Design the iron core of a 4 kW, two-pole induction motor fed at about 430 Hz; 200 cores a year, with no press dies.

- It sits in an aluminium sleeve with an 80 mm bore, water-cooled over a length of 75 mm. It must stay tight when the sleeve is 60 K above room temperature.
- The rotor inside is 44.4 mm across and turns at up to 25,000 rpm.
- The winding has 24 coil sides. Each holds 20 conductors of two 0.63 mm wires, drawn in by hand from the bore, within 0.25 mm insulating paper.
- A ring at the front end offers two opposite tangs, 8 mm wide and 2 mm high, reaching inward to a radius of 37.5 mm. They must keep the core from turning against 1.6 Nm.

At 430 Hz eddy currents call for thin sheet, so the core is NO20: about 350 sheets of 0.20 mm, laser cut, joined and ground.

The outside is 80.1 mm, 0.10 mm tight in the sleeve. Warmed by 60 K, the aluminium outgrows the steel by 80 x 11e-6 x 60 = 0.05 mm, so half the fit remains. The bore of 45 mm leaves a 0.3 mm air gap. At 70 mm, the core lies wholly inside the cooled length.

Twenty-four slots leave parallel teeth 2.8 mm wide, so the flux meets the same width all along the tooth. Each slot has about 38 mm² for 12.5 mm² of copper plus paper and gaps. Its floor corners have a 1 mm radius, which folded paper can follow. The 1.8 mm mouth lets the 0.63 mm wires pass.

Two notches in the first sheets, 8.2 mm wide and 2.2 mm deep, take the tangs with 0.2 mm of play.

The part in build123d (millimetres):

```python
"""Stator core."""

from math import cos, radians, tan
from build123d import *

STATOR_FIT = 0.1
EDGE = 0.5
CORE_L = 70
STATOR_D = 80
STATOR_BORE = 45
SLOTS, TOOTH_W, SLOT_IN, SLOT_OUT, SLOT_R, SLOT_MOUTH = 24, 2.8, 23.5, 32, 1, 1.8
STOP_RING_ID = 75
TANG_W = 8
TANG_H = 2
TANG_PLAY = 0.2
UP = (Align.CENTER, Align.CENTER, Align.MIN)


def mirrored(half):
    """An anticlockwise outline from its corners on the +y side."""
    return half + [(x, -y) for x, y in reversed(half)]


def slot_half_width(x, inset=0):
    flank = radians(180 / SLOTS)
    return x * tan(flank) - (TOOTH_W / 2 + inset) / cos(flank)


def slot_section(floor, end, radius, inset=0):
    """A stator slot between parallel teeth, from a rounded floor to an open end, less an inset on the flanks."""
    with BuildSketch() as slot:
        Polygon(*mirrored([(x, slot_half_width(x, inset)) for x in sorted((floor, end), reverse=True)]), align=None)
        fillet(slot.vertices().sort_by_distance((floor, 0, 0))[:2], radius)
    return slot.sketch


stock = 0

slot = slot_section(SLOT_OUT, SLOT_IN, SLOT_R)
with BuildPart() as core:
    with BuildSketch():
        Circle((STATOR_D + STATOR_FIT) / 2 + stock)
        Circle(STATOR_BORE / 2 - stock, mode=Mode.SUBTRACT)
        with PolarLocations(0, SLOTS):
            add(slot, mode=Mode.SUBTRACT)
        with PolarLocations(STATOR_BORE / 2, SLOTS):
            Rectangle(3, SLOT_MOUTH, mode=Mode.SUBTRACT)
    extrude(amount=CORE_L)
    with PolarLocations(STATOR_D / 2, 2):  # the first sheets are notched for the stop ring's tangs
        Box(STATOR_D - STOP_RING_ID + 2 * EDGE, TANG_W + TANG_PLAY, TANG_H + TANG_PLAY, align=UP, mode=Mode.SUBTRACT)

result = core.part
```
